Two small levers in a latch release turn on a common fixed shaft, which also ties their two plastic supports into one set before assembly. All x are from the middle of the shaft.

- Levers: 3.8 mm thick, centred at x = ±10.1, greased 3.0 mm bores with 0.3 mm chamfers. Each swings up to 24°. They must run freely and not drift inward by more than 0.3 mm.
- Supports: blind seats 2.45 mm across, mouths at x = ±12.1 with 0.3 mm lead-ins, floors at x = ±15.9. The shaft sets their spacing and must not slip out or turn.
- A motor's flat rear face lies 3 mm from the shaft's axis between the levers.
- Load: up to 53 N across the shaft at one lever, when a catch jams.
- Dry indoor air, no upkeep.
- Quantity: 100,000 a year.

Three diameters do the three jobs. The 4 mm middle ends at x = ±7.95 and leaves each lever 0.25 mm to the shoulder. It also clears the motor by 1 mm. The journals are 2.95 mm, for 0.05 mm of play in the bores. The ends are 2.5 mm and knurled, and they press into the 2.45 mm seats. The length of 31.8 mm lets both ends bottom, so the shaft itself sets the supports' spacing.

The piece is turned from 4 mm drawn bar, whose skin stays on the middle; about a quarter of the metal goes into chips. Cold heading would save that but does not suit this shape. Pressing the ends down from 4 mm wire takes away 61% of the section, too much for 304 in one blow and with square shoulders. Upsetting the middle from 2.5 mm wire would gather 41 mm of it, or 16 diameters, where one blow manages two or three. Only the journals are ground. Stainless 304 needs no plating that would change their fit.

The 0.2 mm radius at each shoulder stays inside the lever's 0.3 mm chamfer. A 30° cone leads the lever from the thin end onto its journal.

In a jam the end sees about 53 × 2.3 / 1.53 = 80 MPa, which 304 carries easily.

The part in build123d (millimetres):

```python
"""Cross shaft, its middle at the origin; it lies along z here, which is the brief's x."""

from math import radians, tan
from build123d import *

LEAD_IN = 0.3
SHAFT_D = 4
SHAFT_L, SHOULDER_R = 31.8, 0.2  # its ends bottom in their seats and so space the supports
KNURL_D = 2.5
KNURL_CONE = 30
BORE, RUNNING_PLAY = 3, 0.05  # greased
SHOULDER_PLAY = 0.25
LEVER_X, LEVER_T = 10.1, 3.8
UP = (Align.CENTER, Align.CENTER, Align.MIN)
LEVER_IN, LEVER_OUT = LEVER_X - LEVER_T / 2, LEVER_X + LEVER_T / 2
JOURNAL_D, SHOULDER_X = BORE - RUNNING_PLAY, LEVER_IN - SHOULDER_PLAY
CONE_L = (JOURNAL_D - KNURL_D) / 2 / tan(radians(KNURL_CONE))

with BuildPart() as shaft:
    Cylinder(KNURL_D / 2, SHAFT_L)
    Cylinder(JOURNAL_D / 2, 2 * LEVER_OUT)
    Cylinder(SHAFT_D / 2, 2 * SHOULDER_X)
    # a cone leads each lever onto its journal
    with Locations(Plane.XY.offset(LEVER_OUT), Plane.YX.offset(LEVER_OUT)):
        Cone(JOURNAL_D / 2, KNURL_D / 2, CONE_L, align=UP)
    ends = shaft.edges().filter_by(GeomType.CIRCLE).group_by(Axis.Z)
    chamfer(ends[0] + ends[-1], LEAD_IN)
    shoulders = shaft.faces().filter_by(Axis.Z).sort_by(Axis.Z)[1:3]
    fillet([shoulder.inner_wires()[0].edge() for shoulder in shoulders], SHOULDER_R)

result = shaft.part
```
